A telescopic mop pole needs a piece on the upper end of its inner tube that guides this tube inside the outer one and stops the two from being pulled apart. The inner tube is 22.2 mm outside and 21.2 mm inside; its end is the datum. The outer tube has a 24.6 mm bore and slides 210 mm over the piece. A bead in the outer tube narrows that bore to 22.8 mm, and at full length it comes up against the piece from below, level with the datum, with a pull of up to 100 N. The piece must stay on its tube under that pull. It gets wet, is never oiled, and 200,000 are needed a year.

The piece has to slide on steel without oil and take 100 N at its stop, so I mould it in polypropylene. A 20 mm shank goes into the inner tube with 0.04 mm of interference. Round it runs a groove 5 mm wide and 0.9 mm deep, into which the tube's wall is rolled; that holds the plug against the pull.

Above the tube stand two flanges of 24.3 mm, with 0.16 mm of play all round in the outer tube. They are spread over 11 mm so that the plug doesn't tip. The lower one, 3.5 mm thick, is also the stop. It overlaps the bead by 0.74 mm on the radius and meets the bead's sloping flank with its edge, so 100 N is spread over 76 mm of edge.

A drafted bore, 15.2 mm wide at the bottom and 16.3 mm at the top, cores the plug out and leaves nearly 2 mm of wall under the groove. Split halves of the mould form the flanges and groove.

The model, in FreeCAD:

```python
"""Guide plug. Its two flanges slide in the outer tube, and the lower one stops at a bead there."""

from math import radians, tan
import FreeCAD as App
import Part
from FreeCAD import Vector

DRAFT = 1
WALL = 2.5
INNER_D, INNER_WALL, OUTER_D, OUTER_WALL = 22.225, 0.5, 25.4, 0.4  # stock tubes of 7/8 and 1 inch
PLUG_SHANK = 20
PLUG_HEAD = 12
BEAD_AT = 8
BEAD_W = 5
BEAD_FLANK = 1
BEAD_DEEP = 0.9


def slope(length, angle):
    return length * tan(radians(angle))


def turned(profile):
    """A body of revolution about z through (radius, z)."""
    points = [Vector(r, 0, z) for r, z in profile]
    face = Part.Face(Part.makePolygon(points + points[:1]))
    return face.revolve(Vector(0, 0, 0), Vector(0, 0, 1), 360)


def bead(r, z):
    """(radius, z) along a bead that is rolled into a round face at z."""
    half = BEAD_W / 2
    return [(r, z - half), (r - BEAD_DEEP, z - half + BEAD_FLANK), (r - BEAD_DEEP, z + half - BEAD_FLANK), (r, z + half)]


def plug_bore():
    length = PLUG_SHANK + PLUG_HEAD
    return Part.makeCone(7.6, 7.6 + slope(length, DRAFT), length, Vector(0, 0, -PLUG_SHANK))


shank, flange = INNER_D / 2 - INNER_WALL + 0.02, OUTER_D / 2 - OUTER_WALL - 0.16
nose = [(0, -PLUG_SHANK), (shank - 2, -PLUG_SHANK), (shank - 0.6, 0.4 - PLUG_SHANK), (shank, 2 - PLUG_SHANK)]
stop = [(shank, 0), (flange, 0.04), (flange, WALL + 1), (shank, WALL + 2)]
guide = [(shank, PLUG_HEAD - 4), (flange, PLUG_HEAD - 3), (flange, PLUG_HEAD - 1), (shank, PLUG_HEAD), (0, PLUG_HEAD)]

result = turned(nose + bead(shank, -BEAD_AT) + stop + guide).cut(plug_bore())
Part.show(result)
```
